After a power cut, a robot's carriage has to find the end of its track again. A proximity switch on the carriage looks down for a target on the girder; this part is the target.

- The switch is 18 mm across and senses steel at up to 5 mm. Its face passes 23 mm above the girder's flat top.
- It must switch on before the last 100 mm of travel, and stay on right up to the end stop. The stop is a pair of hydraulic buffers with rubbery caps. Travel counts as far as the first touch, but the buffers then sink by up to 50 mm.
- The carriage may wander a few millimetres sideways.
- The girder is a painted steel box section. Scale and dust fall on it.
- The position must never shift, as the track's zero depends on it.
- One for each track, so 400 a year.

A plain block of steel does this, provided that its height and length are right. I cut it by laser from 20 mm S235 plate, which brings its top to 3 mm under the switch. That uses 3 of the 5 mm range and leaves room for unevenness and dust without contact.

It is 180 mm long. Set with 70 mm beyond the switch's position when the carriage touches the buffers, it covers the final 110 mm of travel and all that the buffers then give. So the signal also tells the controller which way to go: on means drive out until it goes off, off means drive in.

With only 10 mm there, that would fail once the buffers are pressed in: at their full 50 mm the switch would be 40 mm past the block and read off, and the controller would drive the carriage further into the stop. So the 70 mm are made up of 50 mm for the buffers' stroke, 10 mm for the squeeze of their caps and 10 mm to keep the switch's whole face over steel.

The place of the weld belongs to the girder's drawing. I ask its designer to set the block's end 57 mm from the girder's end at the stop. There it reaches under a buffer's cap, with 10 mm between them.

At 40 mm wide it leaves 11 mm on either side of the switch for sideways wander. It has no screw holes. It is welded to the girder and painted with it, so the zero can't be knocked out of place. The corners are rounded by 3 mm.

CAD program (CadQuery, mm):

```python
"""Home cam."""

import cadquery as cq

PLATE = 20
HOME_CAM = (40, 180)  # the length: 110 of travel, 50 of the buffers' stroke, 10 of their caps' squeeze, and 10 to spare

result = cq.Workplane("XY").rect(*HOME_CAM).extrude(PLATE).edges("|Z").fillet(3)
```
